- Turns the short drive axle of a toy car from an upright spindle. 200,000 a year.
- Datum: where the spindle's axis meets the plane of the axle; y along the axle.
- Axle: 2 mm steel, level, knurled from y 0.5 to 4.1.
- Mating pinion: nine teeth, module 0.5, on the spindle, from 3.6 to 7.6 mm above the axle. It is 5.8 mm across the tips and 3.65 mm at the root. Ratio 9:20.
- Room: the housing's wall at y 4.9, its floor 6.3 mm under the axle.
- Load: 50 mN m when a child grips the wheels and the motor stalls; 295 rpm in play.
- Dust and hair from the floor get in.

The floor of the housing decides the diameter. Twenty crown teeth of module 0.5 stand on a 10 mm pitch circle, and the disc behind them is 12.1 mm across, which leaves 0.25 mm below. With one tooth more, the disc would touch the floor.

The teeth's feet lie at y 3.1, 0.2 mm from the pinion's tips. The disc is 1.4 mm thick, so its back ends at y 4.5, short of the wall.

At 50 mN m a tooth takes 10 N. It is 1.15 mm long and widens outward from 0.95 to 1.44 mm at the foot, where it leaves the disc. With all the load at the tip of one tooth, that bends it to about 40 MPa. Acetal bears this for the occasional stall.

A hub 4.4 mm thick runs on toward the spindle under the pinion. It makes the pressed bore 4.4 mm long, where the disc alone would give 1.4 mm. The gear is moulded with its gate on the hub's end.

The part in CadQuery (millimetres):

```python
"""Axle gear. z = 0 is its back, at the brief's y 4.5; z runs along the axle toward the spindle."""

import math
import cadquery as cq

GEAR_PRESS = 1.95
MODULE = 0.5
AXLE_T = 20
CROWN_TOOTH = {AXLE_T: ((-0.2, 1, 0.35, 1.15), (0.95, 1.55, 0.3, 1.05))}  # at each end: from the pitch circle, foot, tip, height
AXLE_GEAR_T = 1.4


def crown_teeth(count, z):
    """A crown gear's teeth for the 9-tooth pinion, standing on the plane z, with one tooth on +x."""
    pitch = MODULE * count / 2
    (inner, *_), (outer, *_) = CROWN_TOOTH[count]
    ends = [
        [(-foot / 2, z - 0.1), (foot / 2, z - 0.1), (tip / 2, z + high), (-tip / 2, z + high)]
        for _, foot, tip, high in CROWN_TOOTH[count]
    ]
    tooth = (
        cq.Workplane("YZ", origin=(pitch + inner, 0, 0))
        .polyline(ends[0]).close()
        .workplane(offset=outer - inner)
        .polyline(ends[1]).close()
        .loft(ruled=True)
    )
    return [tooth.rotate((0, 0, 0), (0, 0, 1), 360 * k / count) for k in range(count)]


def press_bore(length, d=GEAR_PRESS):
    """The gear's bore for the knurled axle, with a lead-in at z = 0."""
    r = d / 2 + 0.2
    lead_in = cq.Solid.makeCone(r, r - 0.3 * math.tan(math.radians(35)), 0.3)
    return cq.Workplane("XY").workplane(offset=-1).circle(d / 2).extrude(length + 2).union(cq.Workplane(obj=lead_in))


gear = cq.Workplane("XY").circle((MODULE * AXLE_T + 2.1) / 2).extrude(AXLE_GEAR_T)
for tooth in crown_teeth(AXLE_T, AXLE_GEAR_T):
    gear = gear.union(tooth)
gear = gear.union(cq.Workplane("XY").workplane(offset=AXLE_GEAR_T).circle(4.4 / 2).extrude(3))
gear = gear.cut(press_bore(AXLE_GEAR_T + 3))

result = gear
```
